A toy spider stands and walks on eight of these, in left-hand and right-hand linkages alike. From the hip pivot, with x toward the knee, the knee pivot lies at (27.5, 0), or at (21.6, 1) when the child chooses a longer stride; a silicone sleeve 13 mm long, 5.5 mm outside with a 2.5 mm bore, ends at (68.2, −20.3) and points 37° below x. Each pivot is a 3.8 mm stud with two lugs, 5.6 mm across and 1.6 mm wide, 3.4 mm above the link behind; in walking, over both strides, the hip's lugs keep between 56° and 118° from x, and the knee's between 51° and 103°. A foot held in mid-step at stall feels about 7 N across its tip, and 800,000 are needed a year.

The studs lock by turning, so each pivot is a 4 mm eye with two notches, set at an angle that the lugs never reach in walking: −15° at the hip and −40° at the knee. The two knee holes lie only 6 mm apart. Notches along the line between them would run together; at −40° they leave 1 mm of wall.

The body is a curved ABS blade, 1.6 mm thick, with a rib along its middle that brings it to 3 mm and leaves 0.4 mm under the lugs. From 8.4 mm at the knee it tapers to 4.5 mm at the sleeve, where it ends, as the bending falls toward the foot.

Inside the sleeve the leg becomes a round toe of 3.1 mm, which stretches the 2.5 mm bore by a quarter and so holds it. There 7 N at 13 mm gives 91/2.9 = 31 MPa. Both faces are alike, so one moulding serves either hand, parted in its middle plane.

CAD program (FreeCAD, mm):

```python
"""Leg."""

import math

import FreeCAD as App
import Part
from FreeCAD import Vector

LEAD_IN = 0.3
THIGH_L, SHIN_L, KNEE_BEND = 27.5, 43.5, 26
EYE_D = 4
NOTCH_SPAN, NOTCH_W = 6, 2
LEG_T, BLADE_T, HIP_BOSS_D, KNEE_BOSS_D = 3, 1.6, 8.4, 7.4
BLADE_W = (9.4, 8.4, 2.6)  # at hip, knee and tip
RIB_W = (3.8, 3.4, 1.2)
HIP, KNEE = Vector(0, 0, 0), Vector(THIGH_L, 0, 0)
SECOND_KNEE = Vector(21.6, 1, 0)
HIP_NOTCH_ANGLE, KNEE_NOTCH_ANGLE = -15, -40
SLEEVE_D = 5.5
SLEEVE_L = 13
SLEEVE_PAST, SLEEVE_ANGLE = 2, -37
TOE_D, TOE_TIP_D, TOE_TAPER_L, TOE_ROOT_D, TOE_ROOT_L = 3.1, 2.2, 4, 1.4, 3  # round inside the sleeve, not flat
Y, Z = Vector(0, 1, 0), Vector(0, 0, 1)


def polar(length, angle, start):
    return start + Vector(length * math.cos(math.radians(angle)), length * math.sin(math.radians(angle)), 0)


LEG_TIP = polar(SHIN_L, -KNEE_BEND, KNEE)
SOLE = polar(SLEEVE_PAST, SLEEVE_ANGLE, LEG_TIP)
SOLE_PLACE = App.Placement(SOLE, App.Rotation(Z, SLEEVE_ANGLE) * App.Rotation(Y, -90))


def keyhole(centre, angle):
    """A bayonet eye: the notches pass the lugs of a stud."""
    r, y = NOTCH_SPAN / 2, NOTCH_W / 2
    x = math.sqrt(r**2 - y**2)
    a, b, c, d = [Vector(px, py, -LEG_T) for px, py in ((x, -y), (x, y), (-x, y), (-x, -y))]
    outline = Part.Wire([
        Part.Arc(a, Vector(r, 0, -LEG_T), b).toShape(),
        Part.LineSegment(b, c).toShape(),
        Part.Arc(c, Vector(-r, 0, -LEG_T), d).toShape(),
        Part.LineSegment(d, a).toShape(),
    ])
    notches = Part.Face(outline).extrude(Vector(0, 0, 2 * LEG_T))
    eye = Part.makeCylinder(EYE_D / 2, 2 * LEG_T, Vector(0, 0, -LEG_T))
    hole = notches.fuse(eye).removeSplitter()
    return hole.transformed(App.Placement(centre, App.Rotation(Z, angle)).toMatrix())


def flat_edges(part):
    """The edges of the top and bottom faces."""
    return [e for e in part.Edges if abs(e.CenterOfMass.z) > BLADE_T / 4]


def crescent(widths):
    """The curved outline through hip, knee and tip."""
    middles = [HIP, KNEE, LEG_TIP]
    centre = Part.Circle(*middles).Center
    radial = [(p - centre).normalize() * (w / 2) for p, w in zip(middles, widths)]
    upper, lower = [[p + r * way for p, r in zip(middles, radial)] for way in (1, -1)]
    hip_end = HIP + App.Rotation(Z, 90).multVec(radial[0])
    tip_end = LEG_TIP + App.Rotation(Z, -90).multVec(radial[2])
    outline = Part.Wire([
        Part.Arc(upper[0], upper[1], upper[2]).toShape(),
        Part.Arc(upper[2], tip_end, lower[2]).toShape(),
        Part.Arc(lower[2], lower[1], lower[0]).toShape(),
        Part.Arc(lower[0], hip_end, upper[0]).toShape(),
    ])
    return Part.Face(outline)


def toe():
    """Along z, from the sole of the sleeve; its root fades into the rib."""
    tip, root = SLEEVE_PAST - 1, SLEEVE_L + TOE_ROOT_L
    points = [(0, tip), (TOE_TIP_D / 2, tip), (TOE_D / 2, tip + TOE_TAPER_L), (TOE_D / 2, SLEEVE_L), (TOE_ROOT_D / 2, root), (0, root), (0, tip)]
    profile = Part.Face(Part.makePolygon([Vector(x, 0, z) for x, z in points]))
    return profile.revolve(Vector(0, 0, 0), Z, 360)


blade = crescent(BLADE_W).translated(Vector(0, 0, -BLADE_T / 2)).extrude(Vector(0, 0, BLADE_T))
blade = blade.makeChamfer(LEAD_IN, flat_edges(blade))

low = Vector(0, 0, -LEG_T / 2)
rib = crescent(RIB_W).translated(low).extrude(Vector(0, 0, LEG_T))
bosses = [Part.makeCylinder(HIP_BOSS_D / 2, LEG_T, HIP + low)]
for knee in (KNEE, SECOND_KNEE):
    bosses.append(Part.makeCylinder(KNEE_BOSS_D / 2, LEG_T, knee + low))
rib = rib.multiFuse(bosses).removeSplitter()
leg = blade.fuse(rib).removeSplitter()

# the blade ends at the sleeve, and the rib goes on as a round toe
leg = leg.cut(Part.makeCylinder(SLEEVE_D, SLEEVE_L).transformed(SOLE_PLACE.toMatrix()))
leg = leg.fuse(toe().transformed(SOLE_PLACE.toMatrix())).removeSplitter()

leg = leg.cut(keyhole(HIP, HIP_NOTCH_ANGLE))
for knee in (KNEE, SECOND_KNEE):
    leg = leg.cut(keyhole(knee, KNEE_NOTCH_ANGLE))

result = leg.removeSplitter()
Part.show(result)
```
